This is the paddle that opens the hot tap, with a child lock built in. Datum: its pivot, a 2 mm pin between cheeks 14.6 mm apart.

Behind the pivot, 15 mm back, stands the valve stem, 4 mm thick, with an eye 4.6 mm wide whose top edge is 0.8 mm above the pivot. Lift it at least 2.5 mm in a 14° stroke. A rest 9 mm back is 4.5 mm below the pivot; a stop 16.5 mm forward is 7.5 mm below. A return spring, 4.8 mm in bore, pushes up 9 mm forward, its top 3 mm below.

The lock, 16 mm wide, turns on a 2 mm pin 24 mm forward, level with the pivot; its spring, also 4.8 mm in bore, stands 12 mm forward, 1 mm below. The paddle comes out through a window 34.7 mm wide, 28 mm forward. The window's top is an arc of 130 mm radius, peaking 8.1 mm up and 24 mm to the right. Expect a 50 N shove, 36 mm forward. 20,000 a year.

Users see and press this piece, so it is moulded in ABS. The paddle is 33 mm wide and cut from a dome of 130 mm radius, which follows the window's arc. It is a shell with 2 mm walls, slotted 16.5 mm wide for the lock. Two knuckles, 8 mm across, leave 3 mm round the lock's pin.

A finger 4.2 mm wide reaches into the stem's eye. It bears level with the pivot, so it lifts almost straight: 15 × tan 14° less 0.8 mm of play is 2.9 mm. A keel under it sits on the rest.

The shove decides the arm. It flares from 14 mm at the pivot to about 30 at the paddle, with 3.2 mm side walls, and one wall rises 4 mm more to carry the paddle's longer side. I estimate 34 MPa against the stop, where ABS yields at about 42, so it needs a test. Pegs 4 mm across locate both springs.

The model, in OpenSCAD:

```openscad
// Hot lever. The origin is on the stem's axis, 15 mm behind the pivot and 39.5 mm below it; forward is -Y.

$fn = 96;
eps = 0.01;

DRAFT = 0.6;
SLOPE = tan(DRAFT);
TAP_PITCH = 48.5;
STEM_T = 4;
PIN_D = 2;
PIN_Z = 39.5;
LEVER_PIN_Y = -15;
LOCK_PIN_Y = -39;
LEVER_H = 6;
LEVER_HALF = 7;
LEVER_Z = PIN_Z - LEVER_H / 2;
LEVER_SPRING_Y = -24;
FINGER_W = 4.2;
FINGER_Y = 1.3;
KEEL = 1.5;
LOCK_SPRING_Y = -27;
LOCK_SPRING_Z = 38.5;
SPRING_PEG = 4;
DOME_R = 130;
DOME_TOP = 49.7;
DOME_Y = -9.5;
PADDLE_W = 33;
PADDLE_REAR = -32;
PADDLE_EDGE = [-64, -59.5, -48];
LOCK_W = 16;
PADDLE_WALL = 2;
KNUCKLE_D = 4 * PIN_D;  // the knuckles carry the lock's pin, behind the window
ARM_WALL = 3.2;  // the lever's arm, and the foot and height of its gusset
ARM_FLARE = 8;
GUSSET_Y = -24;
GUSSET_H = 4;
LOCK_HOLE_X = -LOCK_W / 2 - PADDLE_WALL - 0.35;  // just through the outer knuckle

hand = -1;
top = LEVER_Z + LEVER_H;
slot = LOCK_W / 2 + 0.25;

function unit(v) = v / norm(v);

// A counterclockwise outline with each side moved inward by d.
function shrunk(outline, d) =
    let (n = len(outline))
    [for (i = [0 : n - 1])
        let (
            u = unit(outline[i] - outline[(i + n - 1) % n]),
            v = unit(outline[(i + 1) % n] - outline[i])
        )
        outline[i] + d * [-u.y - v.y, u.x + v.x] / (1 + u * v)];

// A round along X, from its left end.
module rod(d, length) {
    rotate([0, 90, 0]) cylinder(d = d, h = length);
}

// A drafted round, from its large end, rooted in the face below.
module boss(d, length) {
    translate([0, 0, -eps])
        cylinder(r1 = d / 2, r2 = d / 2 - length * SLOPE, h = length + eps);
}

// A drafted extrusion, from its large end.
module drafted(outline, length) {
    n = len(outline);
    polyhedron(
        points = [
            for (p = outline) [p.x, p.y, 0],
            for (p = shrunk(outline, length * SLOPE)) [p.x, p.y, length]
        ],
        faces = [
            [for (i = [0 : n - 1]) i],
            [for (i = [n - 1 : -1 : 0]) n + i],
            for (i = [0 : n - 1]) [i, n + i, n + (i + 1) % n],
            for (i = [0 : n - 1]) [i, n + (i + 1) % n, (i + 1) % n]
        ]
    );
}

module block(w, h, length) {
    drafted([[-w, -h], [w, -h], [w, h], [-w, h]] / 2, length);
}

// The paddle's front edge is an arc through three points, one at each side and one in the middle.
function paddle_outline(hand, inset, x) =
    let (
        half = PADDLE_W / 2,
        edge = hand > 0 ? PADDLE_EDGE : [for (i = [2 : -1 : 0]) PADDLE_EDGE[i]],
        a = edge[0],
        b = edge[1],
        c = edge[2],
        cy = (2 * half * half + a * a + c * c - 2 * b * b) / (2 * (a + c - 2 * b)),
        cx = (c * c - a * a + 2 * cy * (a - c)) / (4 * half),
        r = norm([cx, cy - b]),
        left = max(-half, x[0] + inset - 0.005),
        right = min(half, x[1] - inset + 0.005),
        steps = ceil(right - left)
    )
    [
        for (i = [0 : steps])
            let (px = left + (right - left) * i / steps)
            [px, cy + inset - sqrt(r * r - (px - cx) * (px - cx))],
        [right, PADDLE_REAR - inset],
        [left, PADDLE_REAR - inset]
    ];

// Part of the domed paddle; a hand of -1 puts the dome's peak and the long side on the right.
module paddle(hand, inset = 0, x = [-PADDLE_W / 2, PADDLE_W / 2]) {
    intersection() {
        // a hollow opens the underside
        translate([0, 0, LEVER_Z - (inset > 0 ? eps : 0)])
            drafted(paddle_outline(hand, inset, x), 14);
        translate([-hand * TAP_PITCH / 2, DOME_Y, DOME_TOP - DOME_R])
            rotate_extrude($fn = 180)
                intersection() {
                    circle(r = DOME_R - inset, $fn = 360);
                    translate([0, DOME_R / 2]) square(DOME_R / 2);
                }
    }
}

// A lever's arm, flared toward its paddle.
function arm_outline(inset, front, back) =
    let (
        half = LEVER_HALF - inset,
        flared = LEVER_HALF + ARM_FLARE - 1.4 * inset
    )
    [[flared, front], [half, -21], [half, back], [-half, back], [-half, -21], [-flared, front]];

// The arm's inner wall rises to the paddle's top and carries its long side, clear of the lock.
module arm(hand) {
    front = PADDLE_REAR - 1;
    intersection() {
        translate([0, 0, LEVER_Z])
            drafted(arm_outline(0, front, LEVER_PIN_Y + 3), LEVER_H + GUSSET_H);
        union() {
            translate([-PADDLE_W / 2, front - 1, LEVER_Z - 1])
                cube([PADDLE_W, -front, LEVER_H + 1]);
            // gusset
            mirror([hand > 0 ? 1 : 0, 0, 0])
                translate([LOCK_W / 2 + 0.5, 0, 0])
                    rotate([90, 0, 90])
                        linear_extrude(PADDLE_W / 2)
                            polygon([
                                [GUSSET_Y, top],
                                [front, top + GUSSET_H],
                                [front, LEVER_Z],
                                [GUSSET_Y, LEVER_Z]
                            ]);
        }
    }
}

// It lifts the stem on its axis, level with the lever's pin.
module finger() {
    root = LEVER_PIN_Y + 2;
    neck = -STEM_T / 2 - 1.2;
    side = [[LEVER_HALF - 1.5, root], [FINGER_W / 2, neck], [FINGER_W / 2, FINGER_Y + 1]];
    outline = [each side, for (i = [2 : -1 : 0]) [-side[i].x, side[i].y]];
    intersection() {
        translate([0, 0, LEVER_Z]) drafted(outline, LEVER_H);
        rotate([90, 0, 90])
            linear_extrude(2 * LEVER_HALF, center = true)
                polygon([
                    [root, LEVER_Z],
                    [FINGER_Y, LEVER_Z],
                    for (a = [0 : 5 : 90])
                        [FINGER_Y - 0.8 + 0.8 * cos(a), PIN_Z - 0.8 + 0.8 * sin(a)],
                    [-STEM_T / 2 - 0.3, PIN_Z],
                    [-7, top],
                    [root, top]
                ]);
    }
    translate([0, FINGER_Y - 5, LEVER_Z + eps])
        mirror([0, 0, 1]) block(FINGER_W, 10, KEEL + eps);
}

module lever_paddle() {
    difference() {
        union() {
            difference() {
                paddle(hand);
                for (x = [[-PADDLE_W / 2, -slot], [slot, PADDLE_W / 2]])
                    paddle(hand, PADDLE_WALL, x);
            }
            translate([-slot - PADDLE_WALL, LOCK_PIN_Y, PIN_Z])
                rod(KNUCKLE_D, 2 * (slot + PADDLE_WALL));
        }
        // room for the lock
        translate([0, PADDLE_REAR - 22.5, top + 10])
            mirror([0, 0, 1]) block(2 * slot + 0.3, 40, 20);
        translate([0, PADDLE_REAR, top + 10])
            mirror([0, 0, 1]) block(2 * slot + 0.3, 10, 10);
        translate([LOCK_HOLE_X, LOCK_PIN_Y, PIN_Z])
            rod(PIN_D - 0.05, PADDLE_W);
    }
}

module lever() {
    difference() {
        union() {
            lever_paddle();
            arm(hand);
        }
        // hollow
        translate([0, 0, top + GUSSET_H])
            mirror([0, 0, 1])
                drafted(
                    arm_outline(ARM_WALL, PADDLE_REAR, LEVER_PIN_Y - 3),
                    top + GUSSET_H - LOCK_SPRING_Z
                );
        translate([-15, LEVER_PIN_Y, PIN_Z]) rod(PIN_D + 0.2, 30);
    }
    finger();
    translate([0, LEVER_SPRING_Y, LEVER_Z])
        mirror([0, 0, 1]) boss(SPRING_PEG, 1.5);
    translate([0, LOCK_SPRING_Y, LOCK_SPRING_Z]) boss(SPRING_PEG, 4);
}

lever();
```
